- Right-hand pole of a hand-switched lifting magnet: carries flux to the load, and half the load to the crane.
- Datum: x from the body's middle, y from mid-length, z up from the load.
- Rotor 79.4 across on x 0, z 57; gap 0.3. End covers at y ±124.5: spigot 79.96, M10 screws at (30, 145.5) and (70, 20).
- Fixed magnets 25 thick, centred on x 0, standing at z 97.5 to 167.5.
- Welded separator, 6.35 thick, at z 10, reaching x 16. Welded spacers at y ±112.5, on dowels of 8 at z 125.
- Cross pin 23.8 at y 0, z 138, lifting with 5,150 N. Shackle eye 48 across, from x 39.5 out; its 22 leg swings 60° each way.
- Stop pin's shank, 16.04 by 36, at (69.5, 41.35) in the front end.
- Top plate screws M8 at x 21, y ±101.5.
- Round bar must seat underneath.
- Damp workshop; low mass; 2,000 a year.

The cheek has to carry flux and be welded, so it is S235. It is 72.9 mm thick at most and is sawn from 76.2 plate. The inner face, with its half of the slot, is milled first; bore and rail are finished after welding, which removes their distortion.

The bore's radius is 40, which gives the rotor its 0.3 gap. The slot wall stands at x 12.8, leaving 0.3 beside the magnets for epoxy, and a 1.7 ledge carries them. Below, the rail is 52.5 wide, and a 15° flank runs up from it so that round bar seats on two lines.

The shackle pocket is 90 wide with a round bottom, which lets the leg swing. Its floor at x 38.8 clears the eye by 0.7 and leaves 26 mm of steel round the cross pin: 5,150 / (23.8 × 26) = 8 MPa. The upper outside corner is sloped off from 99 high to save mass.

The part in build123d (millimetres):

```python
"""Right cheek."""

from math import cos, radians, tan
from build123d import *

WIDTH, HEIGHT, LENGTH = 168, 168, 249
SIDE_HEIGHT, TOP_WIDTH = 99, 67
SHOULDER_R, CREST_R = 6, 3
VEE_WIDTH, VEE_SLOPE = 62, 15  # round bar from 60 across lies in it on two lines
POLE_GAP = 28
SLOT_WIDTH = 25.6  # room for the magnets' tolerance, weld shrinkage and epoxy
LEDGE_Z, LEDGE = 97.5, 1.7  # the magnets stand on it
AXIS_Z = 57
BORE_D = 80
POCKET_R, POCKET_Z = 45, 145.5
LEAD_IN = 0.5
SEPARATOR_Z = 10
GROOVE_WIDTH, GROOVE_DEPTH = 6.6, 2  # the separator's seat in each cheek
SPACER_Y = 112.5
BODY_DOWEL_D = 8
BODY_DOWEL_LENGTH = 40
BODY_DOWEL_Z = 125
TAP_DRILL = {5: 4.2, 6: 5, 8: 6.8, 10: 8.5, 12: 10.2}
BODY_THREAD = 10
TOP_THREAD = 8
COVER_TAP, TOP_TAP = (14, 17), (13, 17)  # depth of thread, depth of drill
COVER_SCREWS = [(30, 145.5), (70, 20)]  # x, z on each side
TOP_SCREW_X, TOP_SCREW_Y = 21, 101.5
DOWEL_FIT = 0.02  # reamed this much under for a press, over for a slip
LEVER_ANGLE = 7
STEM_D = 30
STOP_D = 18
STOP_X = 69.5
LOCK_D = 19
LOCK_X = -68.5
LOCK_Z = 91
SHANK_D = 16
SHANK_HOLE = 39
PIN_Z = 138
PIN_HOLE = 24
BOW_R = 51.5
EYE_WIDTH = 24
EYE_PLAY = 0.7
END_Y = LENGTH / 2
VEE_DEPTH = (VEE_WIDTH - POLE_GAP) / 2 * tan(radians(VEE_SLOPE))
BODY_DOWEL_DEPTH = (BODY_DOWEL_LENGTH - SLOT_WIDTH) / 2 + 1
STOP_Z = AXIS_Z + STOP_X * tan(radians(LEVER_ANGLE)) - (STEM_D + STOP_D) / 2 / cos(radians(LEVER_ANGLE))
POCKET_X = BOW_R - EYE_WIDTH / 2 - EYE_PLAY
FRONT_PINS = [(STOP_X, STOP_Z, STOP_D), (-STOP_X, STOP_Z, STOP_D), (LOCK_X, LOCK_Z, LOCK_D)]
HANGING = (Align.CENTER, Align.CENTER, Align.MAX)


def near(corners, *points):
    """The corners of a sketch that lie at these points."""
    return [corners.sort_by_distance((*point, 0))[0] for point in points]


def tapped_hole(thread, depths):
    """The room of a blind tapped hole, from z = 0 down."""
    with BuildPart(mode=Mode.PRIVATE) as hole:
        Cylinder(thread / 2, depths[0], align=HANGING)
        Cylinder(TAP_DRILL[thread] / 2, depths[1], align=HANGING)
    return hole.part


side = 1

foot, shoulder, crest = (side * WIDTH / 2, 0), (side * WIDTH / 2, SIDE_HEIGHT), (side * TOP_WIDTH / 2, HEIGHT)
slot, ledge, gap = side * SLOT_WIDTH / 2, side * (SLOT_WIDTH / 2 - LEDGE), side * POLE_GAP / 2
with BuildPart() as part:
    with BuildSketch(Plane.XZ) as section:
        with BuildLine():
            Polyline((gap, VEE_DEPTH), (side * VEE_WIDTH / 2, 0), foot, shoulder, crest, (slot, HEIGHT),
                     (slot, LEDGE_Z), (ledge, LEDGE_Z), (ledge, AXIS_Z), (gap, AXIS_Z), close=True)
        make_face()
        fillet(near(section.vertices(), shoulder), SHOULDER_R)
        fillet(near(section.vertices(), crest), CREST_R)
        chamfer(near(section.vertices(), foot), LEAD_IN)
        with Locations((0, AXIS_Z)):
            Circle(BORE_D / 2, mode=Mode.SUBTRACT)
        with Locations((0, SEPARATOR_Z)):
            Rectangle(POLE_GAP + 2 * GROOVE_DEPTH, GROOVE_WIDTH, align=(Align.CENTER, Align.MIN), mode=Mode.SUBTRACT)
    extrude(amount=END_Y, both=True)
    with Locations(*[Plane((slot, end * SPACER_Y, BODY_DOWEL_Z), z_dir=(-side, 0, 0)) for end in (1, -1)]):
        CounterSinkHole((BODY_DOWEL_D - side * DOWEL_FIT) / 2, BODY_DOWEL_D / 2 + LEAD_IN, BODY_DOWEL_DEPTH, 90)
    with BuildSketch(Plane.YZ.offset(side * POCKET_X)):
        with Locations((0, POCKET_Z)):
            Circle(POCKET_R)
            Rectangle(2 * POCKET_R, POCKET_R, align=(Align.CENTER, Align.MIN))
    extrude(amount=side * WIDTH / 2, mode=Mode.SUBTRACT)
    with Locations(Plane((side * POCKET_X, 0, PIN_Z), z_dir=(side, 0, 0))):
        CounterSinkHole(PIN_HOLE / 2, PIN_HOLE / 2 + LEAD_IN, POCKET_X, 90)
    for end in (1, -1):
        with Locations(Plane((0, end * END_Y, AXIS_Z), z_dir=(0, end, 0))):
            Cone(BORE_D / 2 - 1, BORE_D / 2 + LEAD_IN, 1 + LEAD_IN, align=HANGING, mode=Mode.SUBTRACT)
        with Locations(*[Plane((side * x, end * END_Y, z), z_dir=(0, end, 0)) for x, z in COVER_SCREWS]):
            add(tapped_hole(BODY_THREAD, COVER_TAP), mode=Mode.SUBTRACT)
        with Locations((side * TOP_SCREW_X, end * TOP_SCREW_Y, HEIGHT)):
            add(tapped_hole(TOP_THREAD, TOP_TAP), mode=Mode.SUBTRACT)
    with Locations(*[Plane((x, -END_Y, z), z_dir=(0, -1, 0)) for x, z, _ in FRONT_PINS if x * side > 0]):
        CounterSinkHole(SHANK_D / 2, SHANK_D / 2 + LEAD_IN, SHANK_HOLE, 90)

result = part.part
```
